A height radar hangs on the landing gear of a spraying drone, held by two of these pieces one above the other. Each spans two parallel struts, tubes of 19.05 mm with their axes 110 mm apart, which lean 16 degrees inward from the plumb line. The radar needs a plumb face: it has two bosses for each piece, 32 mm apart on a level line and centred between the struts, and is fixed by 3.5 mm screws from behind. It weighs 0.4 kg and stands out to the side, so allow a push or pull of 25 N on each piece in a hard landing. The height on the struts is set at assembly, and the struts must not be drilled here. Rain and chemicals reach everything. The need is 20,000 a year.

The struts lean and the radar must not, so I join two square-on clamp rings by a web that stands 16 degrees to them. Glass-filled nylon moulds rings and web in one piece; the parting steps up behind the leaning web.

The web is 3 mm thick and about 16 mm high. Taken as a beam on the two struts, 12.5 N at each screw with a lever of 39 mm gives 490 N mm. Beside a 3.8 mm screw hole that is about 27 MPa, which the material bears.

Each ring is 16 mm wide with a 2.6 mm wall and a bore of 19.2 mm, so it slides along the strut until its screw is tightened. A 1.5 mm slit lets it close. The lugs point outward, away from the web, one clear and one with a pilot for a self-tapping screw, so no nut is needed.

The model, in FreeCAD:

```python
"""Radar brace. z runs up along the struts, 16 degrees from plumb, and x outward to the radar; the origin is midway between the struts' axes, level with the rings' lower faces."""

from math import radians, tan
import FreeCAD as App
import Part
from FreeCAD import Vector

DRAFT = 1
X = Vector(1, 0, 0)
Y = Vector(0, 1, 0)
Z = Vector(0, 0, 1)
PILOT_29 = 2.3
LEAD_IN = 0.5
CLAMP_WALL = 2.6
SLIT = 1.5
LUG = 5.5
TAPPED_LUG = 6
RING_PLAY = 0.15
LEG_D = 19.05
LEAN = 16
STRUT_Y = 55
BRACE_W = 16
RADAR_BOSS_Y = 16
RADAR_PLATE = 3


def panel(x0, x1, y0, y1, r, z):
    """The outline of a rectangle with corners of radius r, at height z."""
    corners = [(x1 - r, y0 + r, 270), (x1 - r, y1 - r, 0), (x0 + r, y1 - r, 90), (x0 + r, y0 + r, 180)]
    arcs = [Part.makeCircle(r, Vector(x, y, z), Z, a, a + 90) for x, y, a in corners]
    edges = []
    for arc, following in zip(arcs, arcs[1:] + arcs[:1]):
        edges += [arc, Part.makeLine(arc.Vertexes[-1].Point, following.Vertexes[0].Point)]
    return Part.Wire(edges)


def prism(x0, x1, y0, y1, r, height, draft=DRAFT):
    """A rounded panel at z = 0, drawn up to the height and narrowing by the draft."""
    d = height * tan(radians(draft))
    return Part.makeLoft([panel(x0, x1, y0, y1, r, 0), panel(x0 + d, x1 - d, y0 + d, y1 - d, r - d, height)], True, True)


def chamfered_bore(d, length):
    """A bore along z with a lead-in at both ends."""
    r = d / 2
    bore = Part.makeCylinder(r, length - 2 * LEAD_IN, Vector(0, 0, LEAD_IN)).multiFuse([
        Part.makeCone(r + LEAD_IN, r, LEAD_IN),
        Part.makeCone(r, r + LEAD_IN, LEAD_IN, Vector(0, 0, length - LEAD_IN)),
    ])
    return bore.rotated(Vector(), Z, -90)  # seam in the slit


def split_ring(bore, width, place):
    """A clamp ring about z with two lugs on -y."""
    r = bore / 2 + CLAMP_WALL
    ring = Part.makeCone(r + 0.15, r + 0.15 - width * tan(radians(0.6)), width)
    ring = ring.rotated(Vector(), Z, -90)  # seam inside the lugs
    lugs = prism(-LUG - SLIT / 2, TAPPED_LUG + SLIT / 2, -r - 7.5, -r + 2, 1.5, width)
    return [s.transformed(place.toMatrix()) for s in (ring, lugs)]


def ring_bore(bore, width):
    """Slides on its tube until the screw is drawn."""
    return chamfered_bore(bore + RING_PLAY, width)


def ring_slit(bore, width):
    """Narrows downwards by 0.6 degrees a side."""
    top, bottom, y = width + 1, -1, -bore - 5
    a = SLIT / 2
    b = a - (top - bottom) * tan(radians(0.6))
    profile = Part.makePolygon([Vector(-b, y, bottom), Vector(b, y, bottom), Vector(a, y, top), Vector(-a, y, top), Vector(-b, y, bottom)])
    return Part.Face(profile).extrude(Vector(0, -y, 0))


def clamp_hole(bore, width):
    """Clear in one lug, a pilot in the other."""
    x, y, z = -LUG - SLIT / 2, -bore / 2 - CLAMP_WALL - 3.3, width / 2
    step = x + LUG + 0.5
    return [
        Part.makeCylinder(1.55, LUG + 1.5, Vector(x - 1, y, z), X),
        Part.makeCylinder(PILOT_29 / 2, SLIT + TAPPED_LUG, Vector(step, y, z), X),
    ]


def split_ring_cuts(bore, width, place):
    cutters = [ring_bore(bore, width), ring_slit(bore, width)] + clamp_hole(bore, width)
    return [s.transformed(place.toMatrix()) for s in cutters]


LEVEL = App.Rotation(Y, LEAN)  # turns from the struts' lean to level and plumb
STRUT_RINGS = [
    App.Placement(Vector(0, -STRUT_Y, 0), App.Rotation()),
    App.Placement(Vector(0, STRUT_Y, 0), App.Rotation(Z, 180)),
]
WEB = App.Placement(Vector(0, 0, BRACE_W / 2), LEVEL)  # plumb, through the middle of a clamp


def web_moulding():
    """A brace whose web stands plumb."""
    web = Part.makeBox(RADAR_PLATE, 2 * STRUT_Y, 24, Vector(-RADAR_PLATE / 2, -STRUT_Y, -12))
    body = web.transformed(WEB.toMatrix()).common(Part.makeBox(20, 120, BRACE_W, Vector(-10, -60, 0)))
    for place in STRUT_RINGS:
        body = body.multiFuse(split_ring(LEG_D, BRACE_W, place)).removeSplitter()
        for cutter in split_ring_cuts(LEG_D, BRACE_W, place):
            body = body.cut(cutter)
    return body


result = web_moulding()
for y in (RADAR_BOSS_Y, -RADAR_BOSS_Y):
    result = result.cut(Part.makeCylinder(3.8 / 2, 6, Vector(-3, y, 0), X).transformed(WEB.toMatrix()))

result = result.removeSplitter()
Part.show(result)
```
